In a single-acting gripper this piston is drawn back 5 mm by air at up to 0.7 MPa, about 35 N, and pulls two lever forks through a 2 x 5 mm needle roller, 16.7 mm ahead of its front shoulder. It runs in a 10 mm bore and a 6.0 mm rod hole with 7 x 10 x 2 and 6 x 9 x 2 U-cups; the rod cup, whose lip is 5.7 mm across when free, sits 2.9 to 4.9 mm ahead of the shoulder at rest, and the rod is pushed through it from behind. The forks, together 2.4 mm thick, enter from both sides; an elastic stop presses on the shoulder; behind the shoulder go a 9.5 x 7 x 2.5 ring magnet for switches and a spring 5.8 mm inside and 7 outside, and room ends 19.1 mm ahead of the shoulder at rest and 10.1 behind it at the end of the stroke. The yearly need is 3,000.

Piston and rod are one turning in 303 stainless, which machines well and does not short-circuit the magnet. The 5.96 mm rod leaves 50.6 mm² for the air.

The rod's tip has a 2.8 mm slot for the forks, and its edges could cut the seal. So the slotted nose is only 5.5 mm across, under the free lip, and a smooth 15 degree taper opens the lip afterwards. The full diameter still reaches past the seal at the end of the stroke.

The roller slips through one prong at 2.02 mm and is pressed into the other at 1.98. Flats 5 mm apart make it flush at both ends.

The seal's front wall is a low 9.2 mm collar, so air reaches the cup. The magnet's seat is 2.6 mm long, 0.1 more than the magnet, so the spring bears on steel. A 5 mm tail centres the spring, and its 4 mm flats hold the piston level at assembly.

CAD program (build123d, mm):

```python
"""Piston. Along z: the shoulder at 0, the rod below it. The roller lies along x, and goes in from -x."""

from math import radians, tan
from build123d import *

PISTON_STROKE = 5
PIVOT_X = 3.3
BORE_END = 16
SEAL_LEAD_ANGLE = 30  # to the axis, of the chamfer at the rod's tip
LEAD_IN = 0.3
PISTON_CUP_BORE = 7
CUP_GROOVE_W = 2.4
BUMPER_T = 1.5
PISTON_X = BORE_END + BUMPER_T
PISTON_D, PISTON_L, ROD_D = 9.9, 4.5, 5.96
COLLAR_D, COLLAR_L = 9.2, 0.8  # the groove's front wall is low, so that the air reaches the cup
MAGNET_SEAT_D = 6.94
MAGNET_SEAT_L = 2.6
TAIL_D, TAIL_L = 5, 2.5
TAIL_FLATS, TAIL_FLATS_L = 4, 2  # parallel to the rod's slot: the piston is gripped and clocked by them
ROLLER_L = 5
ROLLER_SLIP_D, ROLLER_PRESS_D = 2.02, 1.98  # the prong at -x only guides the roller; the one at +x lies on the anvil and grips it
ROLLER_X = PIVOT_X - PISTON_STROKE / 2
ROD_NOSE, ROD_SLOT_W, ROD_SLOT_DEPTH = 2.1, 2.8, 5.6
NOSE_D, NOSE_L, NOSE_TAPER = 5.5, 5.8, 15  # slot, holes and roller pass inside the rod seal's lip, which only the taper opens
NOSE_FLATS, NOSE_FLATS_L = ROLLER_L, 3.6  # the roller stops on the anvil, flush with both
NOSE_TAPER_L = (ROD_D - NOSE_D) / 2 / tan(radians(NOSE_TAPER))
PRONG_LEAD_FROM = 1.8  # from the axis, the slot's flanks open at 45 degrees to take the forks
SEAL_LEAD = LEAD_IN / tan(radians(SEAL_LEAD_ANGLE))
ROD_L = PISTON_X - ROLLER_X + ROD_NOSE
ON_BASE = (Align.CENTER, Align.CENTER, Align.MIN)


def facing(origin, normal):
    return Plane(origin=origin, z_dir=normal)


def turned(profile):
    """The solid of revolution about z of an outline of (radius, z)."""
    with BuildPart() as piece:
        with BuildSketch(Plane.XZ):
            Polygon(*profile, align=None)
        revolve(axis=Axis.Z)
    return piece.part


def mouth_chamfer(d, mouth=LEAD_IN):
    return turned([(0, 0), (d / 2 + mouth, 0), (d / 2, -mouth), (0, -mouth)])


nose, rod, collar, head, seat, tail = NOSE_D / 2, ROD_D / 2, COLLAR_D / 2, PISTON_D / 2, MAGNET_SEAT_D / 2, TAIL_D / 2
groove, groove_end, seat_end = PISTON_CUP_BORE / 2, COLLAR_L + CUP_GROOVE_W, PISTON_L + MAGNET_SEAT_L
blank = turned([
    (0, -ROD_L), (nose - LEAD_IN, -ROD_L), (nose, SEAL_LEAD - ROD_L), (nose, NOSE_L - ROD_L), (rod, NOSE_L + NOSE_TAPER_L - ROD_L), (rod, 0),
    (collar - LEAD_IN, 0), (collar, LEAD_IN), (collar, COLLAR_L), (groove, COLLAR_L), (groove, groove_end), (head, groove_end),
    (head, PISTON_L - LEAD_IN), (head - LEAD_IN, PISTON_L), (seat, PISTON_L), (seat, seat_end), (tail, seat_end),
    (tail, seat_end + TAIL_L - LEAD_IN), (tail - LEAD_IN, seat_end + TAIL_L), (0, seat_end + TAIL_L)])
flank = [(ROD_SLOT_W / 2, PRONG_LEAD_FROM), (ROD_SLOT_W / 2 + rod - PRONG_LEAD_FROM, rod)]
half_slot = flank + [(-u, v) for u, v in reversed(flank)]
with BuildPart() as piston:
    add(blank)
    with BuildSketch(Plane.XY.offset(-ROD_L)):
        Polygon(*half_slot, *[(-u, -v) for u, v in half_slot], align=None)
    extrude(amount=ROD_SLOT_DEPTH, mode=Mode.SUBTRACT)
    for z, across, length in ((-ROD_L, NOSE_FLATS, NOSE_FLATS_L), (seat_end + TAIL_L - TAIL_FLATS_L, TAIL_FLATS, TAIL_FLATS_L)):
        with BuildSketch(Plane.XY.offset(z)):
            Rectangle(ROD_D, ROD_D)
            Rectangle(across, ROD_D, mode=Mode.SUBTRACT)
        extrude(amount=length, mode=Mode.SUBTRACT)
    for way, d in ((-1, ROLLER_SLIP_D), (1, ROLLER_PRESS_D)):
        with Locations(facing((0, 0, ROD_NOSE - ROD_L), (way, 0, 0))):
            Cylinder(d / 2, rod, align=ON_BASE, mode=Mode.SUBTRACT)
    with Locations(facing((-NOSE_FLATS / 2, 0, ROD_NOSE - ROD_L), (-1, 0, 0))):
        add(mouth_chamfer(ROLLER_SLIP_D, LEAD_IN), mode=Mode.SUBTRACT)

result = piston.part
```
